The barrels of a pair of opera glasses are to be covered with dark, pearly panels separated by fine seams, twelve round each barrel and 48,000 a year in all; natural shell cannot be worked. A barrel is 33 mm long, 32.5 mm across for its first 7.5 mm and 25.5 mm for its last 7.5 mm, joined by a convex arc of 14.75 mm radius and a hollow one of about 33.3 mm. Each panel is bedded in 0.15 mm of elastic cement, has both ends hidden under plate rims that reach 0.5 mm over the barrel and are 35.1 and 28.1 mm wide inside, and must stand 50 °C.

With 48,000 identical pieces a year, a small injection mould pays, and pearl acrylic gives the look without shell. All panels share one shape because the barrel is round.

The strip follows the barrel at a 0.15 mm distance with an even 1.05 mm wall, so it cools evenly and can be sanded true after cementing. Its outside is then 34.9 mm across in front and 27.9 mm at the rear, 0.1 mm a side inside the rims. It spans 29.4 degrees instead of 30, which leaves the seam. The sides are radial and lean about 15 degrees from the direction of pull, so they draw freely.

At 32.8 mm long it has 0.1 mm free at each end. Warming by 30 °C makes it grow 0.05 mm more than a brass barrel. The gate sits at the narrow end, where the rim hides its mark.

CAD program (CadQuery, mm):

```python
"""Pearl strip."""

import math
import cadquery as cq

BARREL_L, BARREL_WALL, BELLY_R = 33, 0.75, 14  # spun from thicker sheet, stress relieved and bored to this wall
MOUTH_L = 7.5
NECK_L = 7.5
STRIPS, STRIP_T, STRIP_SHORT = 12, 1.05, 0.1  # sanded true and buffed on the barrel
CEMENT = 0.15  # elastic black polyurethane, on the bare brass and in the seams
BEZEL_THREAD = 31
COLLAR_THREAD = 24


def flare(out, end=0):
    """The barrel's line from mouth to neck, so far outside its bore and so much short of each end."""
    mouth, neck = BEZEL_THREAD / 2 + out, COLLAR_THREAD / 2 + out
    length = BARREL_L - MOUTH_L - NECK_L
    turn = 2 * math.atan((mouth - neck) / length)
    belly_r = BELLY_R + out
    throat_r = length / math.sin(turn) - belly_r

    def belly(a):
        return mouth - belly_r * (1 - math.cos(a)), MOUTH_L + belly_r * math.sin(a)

    def throat(a):
        return neck + throat_r * (1 - math.cos(a)), BARREL_L - NECK_L - throat_r * math.sin(a)

    return [
        (mouth, end),
        (mouth, MOUTH_L),
        belly(turn / 2),
        belly(turn),
        throat(turn / 2),
        (neck, BARREL_L - NECK_L),
        (neck, BARREL_L - end),
    ]


def shell_section(out, wall, end=0):
    """The half section of a wall that follows the barrel."""
    inner = flare(out, end)
    outer = flare(out + wall, end)[::-1]
    return (
        cq.Workplane("XZ")
        .moveTo(*inner[0])
        .lineTo(*inner[1])
        .threePointArc(inner[2], inner[3])
        .threePointArc(inner[4], inner[5])
        .lineTo(*inner[6])
        .lineTo(*outer[0])
        .lineTo(*outer[1])
        .threePointArc(outer[2], outer[3])
        .threePointArc(outer[4], outer[5])
        .lineTo(*outer[6])
        .close()
    )


angle = 360 / STRIPS - math.degrees(2 * CEMENT / BEZEL_THREAD)
strip = (
    shell_section(BARREL_WALL + CEMENT, STRIP_T, STRIP_SHORT)
    .revolve(angle, (0, 0, 0), (0, 1, 0))
    .rotate((0, 0, 0), (0, 0, 1), -angle / 2)
)

result = strip
```
